On a printer's moving head, one part has to hold the fan and the lead connectors and come off forwards without undoing the filament tube. From the nozzle's tip and the filament's axis: it is held on a heat sink 25 x 20 mm whose top is 56 mm up, with M3 threads at ±9.5 mm, 5 mm forward, round a tube fitting 11.5 mm across its corners; the fan, 40 x 40 x 10 mm with holes on a 32 mm square, has its axis 29 mm up and its outlet face 25 mm forward, and the air duct behind it is open below at 7.7 mm up and needs a floor there. It must also press a home switch 20 mm toward the tower, 15 mm back and 57 mm up, stay clear of the carriage's plate 17 mm back and the 2.2 mm high screw heads on it, seat three connector pairs (22 mm long, 18 mm wide together), and take a 10 N tug from a 6 mm cable sleeve beside the fitting. Make it light; 3,000 a year.

Every job here is a surface in a different plane, which suits one folded strip. I use 1.5 mm DC01, 40 mm wide like the fan: a top that sits on the heat sink, a front with grille and fan holes, and a lip below. The lip closes the duct's underside, ends 18 mm before the filament and stays 6 mm above the tip, clear of the fresh print.

The top has a 12 mm slot round the tube fitting, open to the rear. With two screws out, the shroud slides off forwards and the tube stays in.

A finger runs back along the tower side to the switch, so the head needs no extra trigger. The connectors lie on the top's front half, with two holes for a tie round them.

For the cable an upright tab, 9 mm wide, has two notches that keep a tie from slipping. A 10 N tug about 18 mm above the bend gives 180 N mm / 3.4 mm³ = 53 MPa. Tumbled edges and powder finish it.

The model, in CadQuery:

```python
"""Fan shroud. Carries fan, duct and connectors. Its lip is the floor of the duct's chute, its tab takes the harness's pull, and its finger presses the home switch. x = y = 0 on the filament's axis, with x away from the tower and y forwards; the nozzle's tip lies at z = 206.5."""

import cadquery as cq

T, THIN, BEND_R = 2, 1.5, 1.5  # housing steel; light steel; inside radius of all bends
CLEAR3 = 3.4
CORD = 6  # the cable sleeve's diameter
FAN = 40
FAN_T = 10
FAN_HOLES = 32
HOUSING_H = 12
X_ROD_Y = 61
PLATE_Y = X_ROD_Y + HOUSING_H
NOZZLE_Y, NOZZLE_Z = 92, 206.5
NOZZLE_CONE = 2
NOZZLE_HEX = 3
NOZZLE_THREAD = 7.5
BREAK_Z = NOZZLE_Z + NOZZLE_CONE + NOZZLE_HEX + NOZZLE_THREAD
BREAK_LOW = 5
BREAK_NECK = 3
BREAK_COLLAR = (7, 1)
BREAK_SEAT = BREAK_LOW + BREAK_NECK + BREAK_COLLAR[1]
SINK_Z, SINK_H, SINK_W, SINK_D = BREAK_Z + BREAK_SEAT, 34.5, 25, 20
SINK_TOP = SINK_Z + SINK_H
SHROUD_SCREWS, FITTING_SLOT = [(x, 5) for x in (-9.5, 9.5)], 12  # on the heat sink's top, from the nozzle's axis
FAN_Z, FAN_Y, SHROUD_Z, SHROUD_LIP = 235.5, 25, 212.5, 18  # the fan's outlet and the lip's end lie this far before the nozzle's axis
SHROUD_Y = NOZZLE_Y + FAN_Y + FAN_T  # inside of its front
CONNECTOR, CONNECTOR_AT = (22, 7), (1, 21)  # length and height of a mated pair, and the middle of the three on the shroud
CONNECTORS = {"thermistor": (-6.25, 5.5), "heater": (0, 7), "head fan": (6.25, 5.5)}  # place and width; the heater's fits no other
STAY_X, STAY_Y, STAY_W, STAY_TIE_Z = 16, -5.5, 9, 283  # the shroud's upright tab, to which the harness is tied

CONNECTOR_ROW = sum(width for _, width in CONNECTORS.values())
CONNECTOR_TIE = (CONNECTOR_AT[0] + CONNECTOR[0] / 4, CONNECTOR_AT[1])  # round the three sockets

front, w, top = SHROUD_Y - NOZZLE_Y + THIN, FAN / 2, SINK_TOP + THIN
side, edge, finger, slot = SINK_W / 2, SINK_D / 2, PLATE_Y + T + 0.5 - NOZZLE_Y, FITTING_SLOT / 2

# lip, front and top, folded from one sheet
shroud = (
    cq.Workplane("YZ")
    .polyline([
        (SHROUD_LIP, SHROUD_Z), (front, SHROUD_Z), (front, top), (edge, top),
        (edge, SINK_TOP), (front - THIN, SINK_TOP), (front - THIN, SHROUD_Z + THIN), (SHROUD_LIP, SHROUD_Z + THIN),
    ])
    .close()
    .extrude(w, both=True)
    .edges("|X").edges(">>Y[-2]").fillet(BEND_R)
    .edges("|X and >Y").fillet(BEND_R + THIN)
)

# plate on the heat sink, with the fitting's slot and the finger
plate = (
    cq.Workplane("XY", origin=(0, 0, SINK_TOP))
    .polyline([
        (-side, edge), (-side, -edge), (-w, -edge), (-w, finger), (4.5 - w, finger),
        (4.5 - w, -edge - 4), (-edge, -edge - 4), (-slot, -edge), (-slot, 0),
    ])
    .threePointArc((0, slot), (slot, 0))
    .lineTo(slot, -edge)
    .lineTo(side, -edge)
    .lineTo(side, edge)
    .close()
    .extrude(THIN)
)
plate = (
    plate.edges("|Z")
    .edges(cq.selectors.BoxSelector((-w - 1, -edge - 1, SINK_TOP), (-side + 1, -edge + 1, top)))
    .fillet(1)
)
plate = (
    plate.edges("|Z")
    .edges(cq.selectors.NearestToPointSelector((slot, -edge, SINK_TOP + THIN / 2)))
    .fillet(2)
)
shroud = shroud.union(plate)

# holes for the screws and the connectors' tie
tie_y = (CONNECTOR_ROW + 1) / 2
holes = (
    cq.Workplane("XY", origin=(0, 0, SINK_TOP))
    .pushPoints(SHROUD_SCREWS + [(CONNECTOR_TIE[0], CONNECTOR_TIE[1] + s * tie_y) for s in (-1, 1)])
    .circle(CLEAR3 / 2)
    .extrude(THIN)
)
shroud = shroud.cut(holes)

# upright tab
stay = (
    cq.Workplane("XZ", origin=(0, STAY_Y, 0))
    .polyline([
        (side, SINK_TOP), (STAY_X, SINK_TOP), (STAY_X, STAY_TIE_Z + 5),
        (STAY_X - THIN, STAY_TIE_Z + 5), (STAY_X - THIN, top), (side, top),
    ])
    .close()
    .extrude(STAY_W / 2, both=True)
)
stay = (
    stay.edges("|Y")
    .edges(cq.selectors.NearestToPointSelector((STAY_X - THIN, STAY_Y, top)))
    .fillet(BEND_R)
)
stay = (
    stay.edges("|Y")
    .edges(cq.selectors.NearestToPointSelector((STAY_X, STAY_Y, SINK_TOP)))
    .fillet(BEND_R + THIN)
)
notches = (  # two notches keep the tie on
    cq.Workplane("YZ", origin=(STAY_X, STAY_Y, STAY_TIE_Z))
    .pushPoints([(-STAY_W / 2, 0), (STAY_W / 2, 0)])
    .rect(STAY_W - CORD, 3)
    .extrude(-THIN)
)
shroud = shroud.union(stay).cut(notches)

# slots over a 40 mm fan, and its screw holes
grille = cq.Workplane("XZ", origin=(0, front, FAN_Z))
for k, length in ((-3, 18), (-2, 30), (-1, 35), (0, 36), (1, 35), (2, 30), (3, 18)):
    grille = grille.pushPoints([(0, 5 * k)]).slot2D(length, 3)
grille = grille.rarray(FAN_HOLES, FAN_HOLES, 2, 2).circle(CLEAR3 / 2).extrude(THIN)

result = shroud.cut(grille)
```
